The arm of a palletizing robot is two steel tubes that stick out from an upright root plate. This part bridges the tubes at their root, on top, and carries the drive that moves a carriage along the arm.

Datum: root plate's front face x = 0, arm toward −x, centre line y = 0.

- Tubes: 50 × 100 × 5, inner faces at y = ±75. The drive's seat lies 5 mm above their tops.
- A like plate without screw holes, the sole, joins the tubes 90 mm lower.
- Drive held by M8 screws at x = −41 and −161, y = −66 and 38. Its belt pulls up to 1.4 kN, 80 mm above the seat.
- A switch passes 2 mm above at y = 15 and must first find steel at x = −262.
- Bending at the root: 4 kN·m, rising and falling with every bag, for years of two-shift work.

Volume: 120 a year.

Repeated bending makes this a fatigue problem: a stiff plate that ends square across the tubes would concentrate stress where its weld stops. So the 330 mm deck ends in a fishtail, a 140 mm circle cut from its end. Two horns run out along the tubes and bring the stiffness in gradually.

It is laser-cut from 15 mm S235, 150 mm wide to fill the gap, and welded to tubes and root plate. Even if it carried the whole 4 kN·m with a like member 90 mm lower, the force of 44 kN would give 22 MPa across the 134 mm left beside two screw holes.

The thickness also gives the drive's four M8 screws 15 mm of thread without nuts. At y = 15 the fishtail's edge lies at x = −262, so it is the switch's target as well.

The model, in CadQuery:

```python
"""Root deck."""

import cadquery as cq

FACING = 3  # milled off the seats of slewing ring and rails after welding; what stays beside a seat locates the part
LIFT_GUIDE_HEIGHT = 42
COLUMN_HALF = 205
LIFT_PAD_T = 15
PAD_T = LIFT_PAD_T - FACING
SADDLE_T = 20
BLOCK_SEAT = 2
SADDLE_X = -COLUMN_HALF - PAD_T - LIFT_GUIDE_HEIGHT + BLOCK_SEAT
ARM_GAUGE = 100
TUBE_W = 50
ROOT_T = 15
ROOT_X = SADDLE_X - SADDLE_T - ROOT_T
DECK_W = 2 * ARM_GAUGE - TUBE_W
DECK_T = 15
ROOT_DECK = 330
FISHTAIL_D = 140  # deck and sole box the arm's root in, and run out along the tubes in two horns
SEAT_MIDDLE = 13
PULLEY_X = -406
REACH_REDUCER_Y = -14
SEAT_SLOTS = [(x, y) for x in (SEAT_MIDDLE - 60, SEAT_MIDDLE + 60) for y in (-52, 52)]
ROOT_DECK_HOLES = [(PULLEY_X - ROOT_X + x, REACH_REDUCER_Y + y) for x, y in SEAT_SLOTS]

deck = (
    cq.Workplane("XY", origin=(-ROOT_DECK, 0, 0))
    .box(ROOT_DECK, DECK_W, DECK_T, centered=(False, True, False))
    .edges("|Z and >X")
    .fillet(8)
)
fishtail = cq.Workplane("XY", origin=(-ROOT_DECK, 0, 0)).circle(FISHTAIL_D / 2).extrude(DECK_T)
holes = cq.Workplane("XY").pushPoints(ROOT_DECK_HOLES).circle(8 / 2).extrude(DECK_T)

result = deck.cut(fishtail).cut(holes)
```
